A small plastic roller guides a slack wire rope into its pulley inside an exoskeleton's knee, and it needs something to turn on. The roller is 6 mm wide with a 5.1 mm bore, and one face has a recess 8 mm across and 0.9 mm deep.

It hangs, recess downward, under a 3 mm aluminium plate with a 4 mm hole. A cover lies 0.7 mm above the plate, and a guard turns 8 mm below the plate's underside. The rope touches the roller only when it is slack, with less than 10 N. The roller must spin freely and must not drop off. The hall is dry, and ten axles are needed each year.

With under 10 N on it, the axle is sized by its fits. A headed pin pressed into the plate needs no nut, for which there is no height on either side.

The pin's end is 4.03 mm for the 4 mm hole, and stops 0.1 mm short of the plate's outer face. A shoulder where it grows to 5 mm seats against the plate, so pressing depth can't pinch the roller. From that shoulder to the head there are 5.5 mm for the 5.1 mm of roller between its recess and far face, which leaves 0.4 mm of end play.

The head, 7.5 mm across and 0.8 thick, hides in the recess. The whole pin reaches 6.3 mm below the plate and clears the guard by 1.7 mm. It is turned from 303 stainless, which cuts cleanly, and parted off in one set-up.

The model, in OpenSCAD:

```openscad
// Roller axle. Z = 0 is the outer face of its head, and Z runs up toward the plate, whose underside lies at Z = 6.3.

$fn = 96;

CHEEK_T = 3;
ROLLER_W = 6;
AXLE_D = 5;
AXLE_HEAD_D = 7.5;
AXLE_HEAD_H = 0.8;
AXLE_END_D = 4;
AXLE_GRIP = 0.03;

AXLE_L = ROLLER_W + 0.3;

// The axle, from its head to the end that is pressed into the plate (the cheek).
module axle() {
    end = (AXLE_END_D + AXLE_GRIP) / 2;
    top = AXLE_L + CHEEK_T - 0.1;

    rotate_extrude()
        polygon([
            [0, 0],
            [AXLE_HEAD_D / 2, 0],
            [AXLE_HEAD_D / 2, AXLE_HEAD_H],
            [AXLE_D / 2, AXLE_HEAD_H],
            [AXLE_D / 2, AXLE_L],
            [end, AXLE_L],
            [end, top - 0.3],
            [end - 0.3, top],
            [0, top]
        ]);
}

axle();
```
